Top plate of a lift trolley's chassis; 200 a year. Datum: midway between the axles, on the centre line; x rearward, y across.

- Closes an eight-sided skirt, inside x −838 to 823, y ±275, corners cut at 45° by 109.
- Two pivot bearings on top: M10 bolts at x −670 ± 47.5, y ±248, in nuts welded under the plate. The bearings' feet have slots for them, 18 along x by 13.
- Two roller tracks on top, x 115 to 715, y 245 to 277 each side; up to 2.8 kN per roller.
- Lifted out from above: power pack (x −693 to −303, y ±95), batteries (x −192 to 150, y ±173), gearmotor with chain and guard (x 554 to 696, y −150 to 195).
- A 26.9 mm hand lever passes through at y 242. It stands upright at x −592 and leans rearward, 60° from the plate, at x −122. It must stop in both places.
- Twelve M4 cover screws: y ±213, x −735, −625, −560, 60, 330, 740.
- M18 sensor at (−272, −151).
- A 6.35 mm service wedge hooks in at x 180 to 230, y 234.

One plate has to carry the lift, locate the skirt and still open over everything that needs service. I laser cut it from 4.76 mm S235. That thickness gives the M4 cover screws 1.2 diameters of thread, so they need no nuts.

The outline is 0.1 inside the skirt, and so squares it up for welding. Three windows, 400 wide, lie over the power pack, the batteries and the drive. Bridges of 36 and 35 remain between them, and the front one has room for the 18.5 sensor hole. The side strips stay 75 wide under the bearings and tracks.

The lever's slot is 31.9 wide, 2.5 clear on each side of the pipe. Its ends are placed where the pipe's surface arrives in both positions, so the plate itself is the stop. The wedge's slot, 50 by 7.55, fits between window and track. The bearing holes are 11 mm, to clear the M10 bolts. The welded nuts fix the bolts, so the bearings are aligned by the slots in their feet, 4 each way along x and 1.5 each way across. The M4 holes are drilled and tapped after cutting.

CAD program (CadQuery, mm):

```python
"""Rim."""

import math
import cadquery as cq

SIDES = (-1, 1)
UCP204 = dict(height=33.3, long=127, wide=38, bolts=95, foot=14, top=65, body=22, bore=20, ring=31, short=12.7, rim=28.2)
TOP_Z = 548
SKIRT_FRONT, SKIRT_REAR, SKIRT_Y, CORNER = -730, 715, 277, 110
SKIRT_T, RIM_T = 1.9, 4.76
WINDOW_Y, WINDOWS = 200, ((-785, -290), (-254, 195), (230, 770))  # service openings under the covers
COVER_SCREWS = [(x, s * 213) for x in (-735, -625, -560, 60, 330, 740) for s in SIDES]
WEDGE_X, WEDGE_Y, WEDGE_SLOT, WEDGE_T = 180, 234, 50, 6.35  # the service wedge hooks into the rim behind the raised lift's roller shaft
LIFT_SENSOR_X = -272
SENSOR_HOLE = 18.5
CRANK_X = -284
CRANK_Z = 267
CRANK_Y = 219
CRANK_T = 9.53
PIPE_D = 26.9
LEVER_Y = CRANK_Y + CRANK_T + PIPE_D / 2
LEVER_RISE = 35
LEVER_OUT = 308
LEVER_SWING = 85
LEVER_REST = math.radians(180 - LEVER_RISE - LEVER_SWING)
SLOT_W = PIPE_D + 5
SLOT_FRONT = CRANK_X - LEVER_OUT - PIPE_D / 2
SLOT_REAR = CRANK_X + (TOP_Z - CRANK_Z) / math.tan(LEVER_REST) + PIPE_D / 2 / math.sin(LEVER_REST)
PIVOT_X = -670
PIVOT_Y = 248
OUTER_Y = 151


def skirt_corners(inset=0.0):
    """The eight corners, clockwise from the rear end of the -y side."""
    k = inset * math.tan(math.pi / 8)
    front, rear, y, end_y = SKIRT_FRONT + k, SKIRT_REAR - k, SKIRT_Y - inset, SKIRT_Y - CORNER - k
    nose, tail = SKIRT_FRONT - CORNER + inset, SKIRT_REAR + CORNER - inset
    return [(rear, -y), (front, -y), (nose, -end_y), (nose, end_y), (front, y), (rear, y), (tail, end_y), (tail, -end_y)]


def rounded_block(x, y, length, width, radius):
    return cq.Workplane("XY").moveTo(x, y).rect(length, width).extrude(RIM_T).edges("|Z").fillet(radius)


plate = (
    cq.Workplane("XY")
    .polyline(skirt_corners(SKIRT_T + 0.1))
    .close()
    .extrude(RIM_T)
    .edges("|Z")
    .fillet(2 * SKIRT_T)
)
for front, rear in WINDOWS:
    plate = plate.cut(
        rounded_block((front + rear) / 2, 0, rear - front, 2 * WINDOW_Y, 15 if abs(front + rear) < 100 else 50)
    )

# the ends of this slot stop the lever
plate = plate.cut(
    cq.Workplane("XY")
    .pushPoints([((SLOT_FRONT + SLOT_REAR) / 2, LEVER_Y)])
    .slot2D(SLOT_REAR - SLOT_FRONT, SLOT_W)
    .extrude(RIM_T)
)
plate = plate.cut(
    cq.Workplane("XY")
    .center(PIVOT_X, 0)
    .rarray(UCP204["bolts"], 2 * PIVOT_Y, 2, 2)
    .circle(5.5)
    .extrude(RIM_T)
)
plate = plate.cut(cq.Workplane("XY").pushPoints(COVER_SCREWS).circle(2).extrude(RIM_T))  # M4
plate = plate.cut(rounded_block(WEDGE_X + WEDGE_SLOT / 2, WEDGE_Y, WEDGE_SLOT, WEDGE_T + 1.2, 0.5))
plate = plate.cut(cq.Workplane("XY").moveTo(LIFT_SENSOR_X, -OUTER_Y).circle(SENSOR_HOLE / 2).extrude(RIM_T))

result = plate
```
